- Holds 100 cm³ (150 g) of dry sand, grains up to 0.5 mm, and pours about 0.9 g/s onto the table beside a small robot.
- Datum: table, under the outlet; y points away from the robot.
- Upper deck: top at z = 79.7, edge at y = −22.5, M3 holes at (±7, −28.5).
- Lower deck: z = 43.7 to 46.7, edge at y = −20.5, with a 14.4 × 5.4 mm slot at (0, −28.5). The distance between decks varies by a few tenths.
- A gate unit is screwed on from below. Its upper face lies at z = 32.3, with holes at (±10, 0) for 2.9 mm screws and a 10.3 mm bore round the outlet.
- The gate's shutter passes at z = 9.7 and needs a 1 mm gap.
- Top below z = 200.
- A hand may press on the rim with 10 N.
- 20 a year.

Sand must slide out completely, so the cone stands at 60°. It runs into a 6.4 mm bore and a 3 mm outlet at z = 10.7, six of the largest grains wide.

A 42 mm tube with 1.6 mm walls holds the rest. Filled to a small inner ridge at z = 140 it takes 86 + 13 + 1 = 100 cm³. The rim is at 168.7.

Only the upper lug is screwed down. The lower one has a tenon that slides in its slot, with 0.6 mm left above the deck, so a changed spacing strains nothing.

A hand on the outer rim and the sand load the upper lug with 10 × 49.5 + 1.5 × 28.5 = 538 N mm. Even beside the countersinks, 6 mm of thickness keeps this near 9 MPa.

A flat seat at z = 32.3 locates the gate.

It is PLA, printed on its rim. Upside down, the cone and the lugs' 45° backs carry themselves without support.

The part in FreeCAD (millimetres):

```python
"""Hopper. Screwed to the upper deck only; the tenon of its lower lug steadies it in the lower deck and is free to slide there."""

import math
import FreeCAD as App
import Part
from FreeCAD import Vector

M3_CLEAR = 3.4
M3_SINK_D = 6.72
PILOT_29 = 2.3
WHEEL_D = 65
AXLE_Z = WHEEL_D / 2
GEARBOX_H = 22.4
SHEET = 3
DECK_GAP = 30
LOWER_Z = AXLE_Z + GEARBOX_H / 2
LOWER_TOP = LOWER_Z + SHEET
UPPER_Z = LOWER_TOP + DECK_GAP
UPPER_TOP = UPPER_Z + SHEET
HORN_FACE = 15.6
HOPPER_D, HOPPER_WALL, HOPPER_H, CONE_TOP, CONE_ANGLE = 42, 1.6, 158, 67, 60
HOPPER_RIM = UPPER_TOP + 89
OUTLET_Z = HOPPER_RIM - HOPPER_H
SPOUT_D, SPOUT_BORE, OUTLET_D = 10, 6.4, 3  # passes 0.9 g of fine sand a second
FILL_LEVEL, FILL_RIDGE = 140, 0.8  # a ridge inside marks the full load of 100 cm3
LUG_W, LUG_L, LUG_H, LUG_BOLTS = 24, 33, 6, [(-7, -28.5), (7, -28.5)]
FOOT_GAP = 0.6
TENON = (14, 5)
GATE_GAP = 1
SHUTTER_TOP = OUTLET_Z - GATE_GAP
GATE_Z, GATE_T = SHUTTER_TOP + HORN_FACE, 7
GATE_SEAT, GATE_PAD, GATE_BOLTS, GATE_PILOT = GATE_Z + GATE_T, (28, 8), [(-10, 0), (10, 0)], 10


def revolved(points):
    """Solid of revolution about Z from (radius, z) points."""
    wire = Part.makePolygon([Vector(r, 0, z) for r, z in points + points[:1]])
    return Part.Face(wire).revolve(Vector(0, 0, 0), Vector(0, 0, 1), 360)


def lug(points):
    """Lug of width LUG_W, centred on x = 0, from (y, z) points."""
    wire = Part.makePolygon([Vector(-LUG_W / 2, y, z) for y, z in points + points[:1]])
    return Part.Face(wire).extrude(Vector(LUG_W, 0, 0))


def slot(length, width, height, base):
    """Upright block with round ends, length overall along x."""
    r = width / 2
    x = length / 2 - r
    edges = [
        Part.LineSegment(Vector(-x, -r, 0), Vector(x, -r, 0)).toShape(),
        Part.Arc(Vector(x, -r, 0), Vector(x + r, 0, 0), Vector(x, r, 0)).toShape(),
        Part.LineSegment(Vector(x, r, 0), Vector(-x, r, 0)).toShape(),
        Part.Arc(Vector(-x, r, 0), Vector(-x - r, 0, 0), Vector(-x, -r, 0)).toShape(),
    ]
    face = Part.Face(Part.Wire(edges))
    face.translate(base)
    return face.extrude(Vector(0, 0, height))


outer, inner, slope = HOPPER_D / 2, HOPPER_D / 2 - HOPPER_WALL, math.tan(math.radians(CONE_ANGLE))
inner_top = CONE_TOP + HOPPER_WALL * math.tan(math.radians(90 - CONE_ANGLE) / 2)
foot, root = LOWER_TOP + FOOT_GAP, 5 - outer
rise = LUG_H + LUG_L + root

hopper = revolved([(0, OUTLET_Z), (SPOUT_D / 2 - 0.6, OUTLET_Z), (SPOUT_D / 2, OUTLET_Z + 0.6),
                   (SPOUT_D / 2, CONE_TOP - (outer - SPOUT_D / 2) * slope),
                   (outer, CONE_TOP), (outer, HOPPER_RIM), (0, HOPPER_RIM)])

# the gate's seat, which sets the shutter's gap
seat = slot(*GATE_PAD, CONE_TOP - GATE_SEAT, Vector(0, 0, GATE_SEAT))
seat = seat.fuse(Part.makeCylinder(SPOUT_D / 2 + 1.5, CONE_TOP - GATE_SEAT, Vector(0, 0, GATE_SEAT)))

# a lug at each deck
upper_lug = lug([(-LUG_L, UPPER_TOP), (root, UPPER_TOP), (root, UPPER_TOP + rise), (-LUG_L, UPPER_TOP + LUG_H)])
lower_lug = lug([(-LUG_L, foot), (10 - LUG_L, foot), (-10, foot + 13), (-10, foot + rise),
                 (root, foot + rise), (-LUG_L, foot + LUG_H)])

tenon = slot(*TENON, foot - LOWER_Z, Vector(0, LUG_BOLTS[0][1], LOWER_Z))
tenon = tenon.makeChamfer(0.6, [e for e in tenon.Edges if e.CenterOfMass.z < LOWER_Z + 0.01])

for part in (seat, upper_lug, lower_lug, tenon):
    hopper = hopper.fuse(part).removeSplitter()

# the sand's way
hopper = hopper.cut(revolved([
    (0, OUTLET_Z), (OUTLET_D / 2, OUTLET_Z), (OUTLET_D / 2, OUTLET_Z + 1), (SPOUT_BORE / 2, OUTLET_Z + 5),
    (SPOUT_BORE / 2, inner_top - (inner - SPOUT_BORE / 2) * slope), (inner, inner_top), (inner, FILL_LEVEL - FILL_RIDGE),
    (inner - FILL_RIDGE, FILL_LEVEL), (inner, FILL_LEVEL + 2 * FILL_RIDGE), (inner, HOPPER_RIM), (0, HOPPER_RIM)]))

sink = (M3_SINK_D - M3_CLEAR) / 2
for x, y in LUG_BOLTS:
    hopper = hopper.cut(Part.makeCylinder(M3_CLEAR / 2, LUG_H, Vector(x, y, UPPER_TOP)))
    hopper = hopper.cut(Part.makeCone(M3_CLEAR / 2, M3_SINK_D / 2, sink, Vector(x, y, UPPER_TOP + LUG_H - sink)))
    hopper = hopper.cut(Part.makeCylinder(M3_SINK_D / 2, rise, Vector(x, y, UPPER_TOP + LUG_H)))
for x, y in GATE_BOLTS:
    hopper = hopper.cut(Part.makeCylinder(PILOT_29 / 2, GATE_PILOT, Vector(x, y, GATE_SEAT)))

result = hopper.removeSplitter()
Part.show(result)
```
